This axle carries torque from a differential to the track sprocket of a toy chassis. Distances run outward from the differential's centre.

- A block inside the differential ends at 3.9 mm.
- A bevel gear from 4.1 to 8.0 mm and a sprocket hub from 44.05 to 47.95 mm must turn with the axle. Both have the system's cross hole: 4.77 mm over the tips, slots 1.77 mm wide.
- Three half bushes with the same hole grip it beside the sprocket, between 36 and 52 mm.
- Plain 4.9 mm holes in nylon and ABS support it between 8.05 and 35.9 mm, and an ABS beam from 52.1 to 59.9 mm.
- Torque is 0.04 N m in normal driving and up to 0.23 N m with a jammed track, at 124 rpm, dry.
- It is pushed in by hand from outside.

Yearly need: 40,000.

One section has to key the gear and sprocket and also run in round holes. A cross of 4.8 mm over the tips with 1.8 mm arms does both. It grips the cross holes by 0.03 mm and turns in the plain holes with 0.1 mm of play on its rounded tips.

The length is 55.8 mm, from 4.1 to 59.9 mm. It clears the differential's block by 0.2 mm, fills the bevel gear and ends flush with the outer beam. The sprocket is therefore held on both sides.

Acetal runs dry against nylon and ABS. At 0.23 N m each arm pushes with 230 / (4 x 1.65) = 35 N. On the hub's 3.3 mm of full slot that is 35 / (1.5 x 3.3) = 7 MPa. The twist under a jam is still to be tested.

The axle is injection moulded, parted along two of its arms and gated at one end. Chamfers of 0.4 mm lead it through the row of holes.

The model, in OpenSCAD:

```openscad
// Axle 7, along X. x = 0 is its middle, 32 mm out from the differential's centre.

$fn = 96;

U = 8;
GAP = 0.1;  // each block stands this far inside its cell
AXLE = 4.8;
ARM = 1.8;
LEAD_IN = 0.4;

module cross() {
    intersection() {
        union() {
            square([AXLE + 1, ARM], center = true);
            square([ARM, AXLE + 1], center = true);
        }
        circle(d = AXLE);
    }
}

module axle_rod(start, end) {
    r = AXLE / 2;
    rotate([90, 0, 90])
        intersection() {
            translate([0, 0, start])
                linear_extrude(end - start)
                    cross();
            rotate_extrude()
                polygon([
                    [0, start], [r - LEAD_IN, start],
                    [r + LEAD_IN, start + 2 * LEAD_IN],
                    [r + LEAD_IN, end - 2 * LEAD_IN],
                    [r - LEAD_IN, end], [0, end]
                ]);
        }
}

cells = 7;

axle_rod(GAP - cells * U / 2, cells * U / 2 - GAP);
```
